M5 button-head screws pull a rubber safety edge against a bumper made of 25 mm square steel tube with 2 mm walls. Each screw enters at the back of the tube, crosses it and threads into the edge's rail at the front. Tightened to about 4 kN, it would pull the tube's walls together.

Design a spacer that takes this force. It has to go in from the back, through a hole that will be drilled to suit it, and bear on the inside of the front wall. At some screws the 9.5 mm head sits directly on the spacer, at others a bracket lies between. A robot has eight, so 400 are needed a year. The place is damp.

The screw head, or the bracket, has to rest on the spacer and not on the tube's back wall alone. So the length is 25 - 2 = 23 mm: it stands on the inside of the front wall and ends flush with the back.

An outside of 10 mm just covers the 9.5 mm head. The bore of 6 mm clears the M5 screw. That leaves an area of 50 mm², and 4 kN / 50 mm² = 80 MPa, well within 6061-T6. Aluminium also doesn't rust in the damp tube.

A plain ring of this size is sawn from 10 x 2 tube and deburred, with no turning. Only its length matters: a short one would let the wall bend in before the spacer carries.

The model, in build123d:

```python
"""Bumper sleeve."""

from build123d import *

BUMPER_TUBE = (25, 2)
BUMPER_SLEEVE = (6, 10, BUMPER_TUBE[0] - BUMPER_TUBE[1])


def outline(points):
    return Face(Wire.make_polygon([Vector(*p) for p in points]))


def broken(points):
    """A closed profile in which each corner that has a third number is chamfered by it."""
    out = []
    for before, here, after in zip(points[-1:] + points, points, points[1:] + points[:1]):
        at = Vector(*here[:2])
        out += [tuple(at + (Vector(*p[:2]) - at).normalized() * here[2])[:2] for p in (before, after)] if len(here) > 2 else [here]
    return out


def section(points):
    """Half the section of a round piece, from points (radius, z)."""
    return outline([(r, 0, z) for r, z in broken(points)])


def sleeve(inner, outer, low, high, edge=0):
    return [(r, z, edge) if edge else (r, z) for r, z in ((inner, high), (outer, high), (outer, low), (inner, low))]


def revolved(points):
    with BuildPart() as p:
        revolve(section(points), Axis.Z)
    return p.part


def make_ring(inner_d, outer_d, height):
    """Washers, seals, sleeves, standoffs and ring nuts."""
    return revolved(sleeve(inner_d / 2, outer_d / 2, 0, height))


result = make_ring(*BUMPER_SLEEVE)
```
